A black toy quadcopter needs a cover over the front of its hull by which the pilot knows the nose at a glance. Measured in mm from the rotors' middle (x, y; nose toward −y) and the floor (z), it stands on a nose floor 1.2 thick with its top at z 9.8, rounded to y −29.5 and 26.4 wide, with a 1.7 hole at x 0, y −25.2, and on two posts ending at z 22 (x ±9 to ±11.9, y 0.5 to 3.5); a canopy then comes down over it, with a band from y −1.6 to 4.8 whose underside is at z 28.7, but at its 1 mm thick front rim at z 28.3, and cheeks inside x ±12.2 at z 7.8, leaning in 3°, whose upper edges run through (y, z) −17, 15.2; −10.4, 19.5; −1.5, 23.6. Inside, 3 mm LEDs point forward at x ±7.5, z 16.7, from y −17 to −22.2, and leads rise to z 24.7 near x ±7, y −6; 50,000 a year.

The nose has to stand out from a black craft, so this is a separate piece in white ABS, injection moulded with 1 mm walls.

The canopy can hold most of it. From y −17 back, the side edges run 1.5 mm below the tops of the canopy's cheeks (further forward the lap falls to about 0.5 mm), and the rear end reaches about 3 mm under the band. The lower edge there is at z 22, so it rests on the posts. One screw at the nose is then enough. It comes up through the floor into a boss with a pilot hole 5.8 mm deep; a 6 mm screw less the 1.2 mm floor puts 4.8 mm into it, point included.

Two eye-shaped openings let the LEDs show. They are cut straight up through the sloping crown, so they lie along the mould's pull, and a two-plate mould without slides makes the whole piece. The crown rises from the nose to z 28 at the rear, over the leads.

The model, in CadQuery:

```python
"""Nose hood."""

import math
import cadquery as cq

WALL = 1
DRAFT = 1.5
SLOPE = math.tan(math.radians(DRAFT))
SHUT_OFF_LEAN = 3.5  # of an open end, where the mould's halves shut on each other
SHUT_OFF = math.tan(math.radians(SHUT_OFF_LEAN))
PILOT_D = 1.1
BOSS_D = 3.1
LIP_Z1 = 9.8
HOOD_SCREW_Y, HOOD_PILOT_TOP_Z = -25.2, 15.6
POST_TOP_Z = 22
HOOD_PLAN = ((-29.2, 26, 8.8), (12.1, 3.6))
HOOD_SPINE = ((-30.5, 9.6), (-28.3, 13.8), (-24, 18.6), (-17.8, 22.6), (-11, 25.7), (-2, 28.1), (5, 28.3))
HOOD_CROWN_R, HOOD_LEAN, HOOD_EDGE_R = 21, 3, 1.6
HOOD_END_Y, HOOD_LAP = 1.6, 1.5  # under the band and the cheeks
EYE = ((8.4, -17.6), (9.7, -21.3), (8.6, -22.4), (7.1, -24.3), (6.9, -21.4))
CHEEK = ((-20.2, 11.4), (-17, 15.2), (-10.4, 19.5), (-1.5, 23.6), (2, 24.6))  # upper edge of the canopy's cheeks
BAND_Y0 = -1.6


def plan(z, inset=0.0):
    """A symmetric outline seen from above, with an arched front and rounded front corners."""
    (front, arch, corner), (half, back) = HOOD_PLAN
    middle = front + arch
    corner_x = half - corner
    corner_y = middle - math.sqrt((arch - corner) ** 2 - corner_x**2)
    reach = (arch - inset) / (arch - corner)
    joint_x, joint_y = corner_x * reach, middle + (corner_y - middle) * reach
    side, end = half - inset, back - inset
    return (
        cq.Workplane("XY", origin=(0, 0, z))
        .moveTo(-side, end)
        .lineTo(-side, corner_y)
        .tangentArcPoint((-joint_x, joint_y), relative=False)
        .threePointArc((0, front + inset), (joint_x, joint_y))
        .tangentArcPoint((side, corner_y), relative=False)
        .lineTo(side, end)
        .close()
    )


def below(line, reach=60):
    """All that lies under a (y, z) line, across the whole fuselage; the line runs on level from its ends."""
    ends = [(reach, line[-1][1]), (reach, -20), (-reach, -20), (-reach, line[0][1])]
    return cq.Workplane("YZ").polyline([*line, *ends]).close().extrude(reach, both=True)


def behind(y, z, lean):
    """All that lies toward the tail of a leaning plane through (y, z)."""
    points = [(y - z * lean, 0), (40, 0), (40, 35), (y + (35 - z) * lean, 35)]
    return cq.Workplane("YZ").polyline(points).close().extrude(20, both=True)


def turned(profile, y):
    """A body of revolution about an upright axis at y, from (radius, z) corners."""
    return (
        cq.Workplane("XZ", origin=(0, y, 0))
        .polyline(profile)
        .close()
        .revolve(360, (0, 0, 0), (0, 1, 0))
    )


def crown(spine, radius, inset=0.0, half=15):
    """All that lies under an arch which is carried along a spine."""
    path = cq.Edge.makeSpline([cq.Vector(0, y, z) for y, z in spine])
    radius -= 1.3 * inset
    drop = radius - math.sqrt(radius**2 - half**2)
    sections = []
    for step in range(11):
        way = path.tangentAt(step / 10)
        top = path.positionAt(step / 10) + cq.Vector(0, way.z, -way.y) * inset
        left, right = top + cq.Vector(-half, 0, -drop), top + cq.Vector(half, 0, -drop)
        corners = [right, cq.Vector(half, top.y, -5), cq.Vector(-half, top.y, -5), left]
        sections.append(
            cq.Wire.assembleEdges(
                [
                    cq.Edge.makeThreePointArc(left, top, right),
                    *(cq.Edge.makeLine(a, b) for a, b in zip(corners, corners[1:])),
                ]
            )
        )
    return cq.Workplane(obj=cq.Solid.makeLoft(sections))


def hood_body(inset=0.0):
    """Leaning sides under a crown, with a rounded edge between them. With inset: the room inside."""
    z0 = LIP_Z1 - 2
    z1 = max(z for _, z in HOOD_SPINE) + 0.5
    return (
        plan(z0, inset)
        .extrude(z1 - z0, taper=HOOD_LEAN)
        .intersect(crown(HOOD_SPINE, HOOD_CROWN_R, inset))
        .faces(">Z")
        .edges("not >Y")
        .fillet(HOOD_EDGE_R - inset)
    )


def boss(z0, z1, y, diameter=BOSS_D):
    """A screw boss that narrows from z0 toward z1."""
    return turned([(0, z0), (diameter / 2, z0), (diameter / 2 - abs(z1 - z0) * SLOPE, z1), (0, z1)], y)


def pilot(z0, z1, y):
    """The drafted hole in which a screw forms its thread, from its mouth at z0."""
    return turned([(0, z0), (PILOT_D / 2 + 0.03, z0), (PILOT_D / 2 - 0.03, z1), (0, z1)], y)


def hood_edge():
    """The hood's lower edge: on the lip at the nose, then behind the cheeks."""
    return [
        (CHEEK[0][0] - 0.5, LIP_Z1),
        (CHEEK[0][0] + 1.4, 12.7),
        *((y, z - HOOD_LAP) for y, z in CHEEK[1:3]),
        (BAND_Y0, POST_TOP_Z),
    ]


def eye_bodies():
    eye = cq.Sketch().polygon([*EYE, EYE[0]]).vertices().fillet(0.25)
    return (
        cq.Workplane("XY", origin=(0, 0, 14))
        .placeSketch(eye)
        .extrude(22 - 14, taper=-DRAFT)
        .mirror("YZ", union=True)
    )


def make_nose_hood():
    return (
        hood_body()
        .cut(hood_body(WALL))
        .union(boss(18, LIP_Z1, HOOD_SCREW_Y, BOSS_D + 0.3).intersect(hood_body(WALL / 2)))
        .cut(below(hood_edge()))
        .cut(behind(HOOD_END_Y, POST_TOP_Z, -SHUT_OFF))
        .cut(eye_bodies())
        .cut(pilot(LIP_Z1, HOOD_PILOT_TOP_Z, HOOD_SCREW_Y))
    )


result = make_nose_hood()
```
